Design the moving part of a check valve in a heating pump's outlet. Flow lifts it; a spring shuts it when the pump stops, so that warm water can't circulate by itself. Heights count from the face of the rubber seal, along the flow.

1. Seal: 20.8 mm inside, 27 mm outside.
2. Guide: a tube from 8 to 17.5 mm. Its lower end, 4.3 mm inside and 7.6 mm outside, is the stop when open.
3. Spring: 8.4 mm inside, 9.6 mm outside, far end at 15 mm; 13 mm long when shut.
4. The cage is 25.1 mm inside and has open windows; the pump's bore round it is 32 mm.
5. Nothing may pass the pipe's face at 22.6 mm.
6. Open, it should throttle the flow little. Pressure across it: at most 85 kPa.
7. Water at 2 to 110 °C. We need 100,000 a year.

Lift decides most of the sizes. The disc is 2 mm thick, so it rises 6 mm before it meets the guide. That opens π × 20.8 × 6 = 390 mm² round the edge, against 340 mm² in the seal's hole.

The disc is 23.5 mm across and overlaps the seal's hole by 1.35 mm all round. A wider one would cover the seal better but narrow the way past it: in the 32 mm bore it now leaves 370 mm², less the cage's legs.

The stem is 4 mm thick at the disc, which leaves 0.15 mm a side in the guide when open, and tapers to 3.7 mm. Its tip stands 16 mm above the seal. Shut, 8 mm of it is still guided; open, it ends 0.6 mm short of the pipe's face.

A shallow cone underneath turns the water outward.

The part is moulded in PPSU, which stands the hot water.

CAD program (CadQuery, mm):

```python
"""Poppet."""

import cadquery as cq

POPPET_D = 23.5
POPPET_T = 2
VALVE_STEM = 4

result = (
    cq.Workplane("XZ")
    .polyline(
        [
            (0, 0),
            (1.3, 0),
            (1.5, -2),
            (8, 0),
            (POPPET_D / 2, 0),
            (POPPET_D / 2 - 0.05, POPPET_T),
            (VALVE_STEM / 2, POPPET_T),
            (VALVE_STEM / 2 - 0.15, 16),
            (0, 16),
        ]
    )
    .close()
    .revolve(360, (0, 0), (0, 1))
    # upper rim of the head
    .edges(cq.selectors.RadiusNthSelector(-2))
    .fillet(0.8)
    # tip of the stem
    .faces(">Z")
    .edges("%CIRCLE")
    .fillet(0.5)
)
```
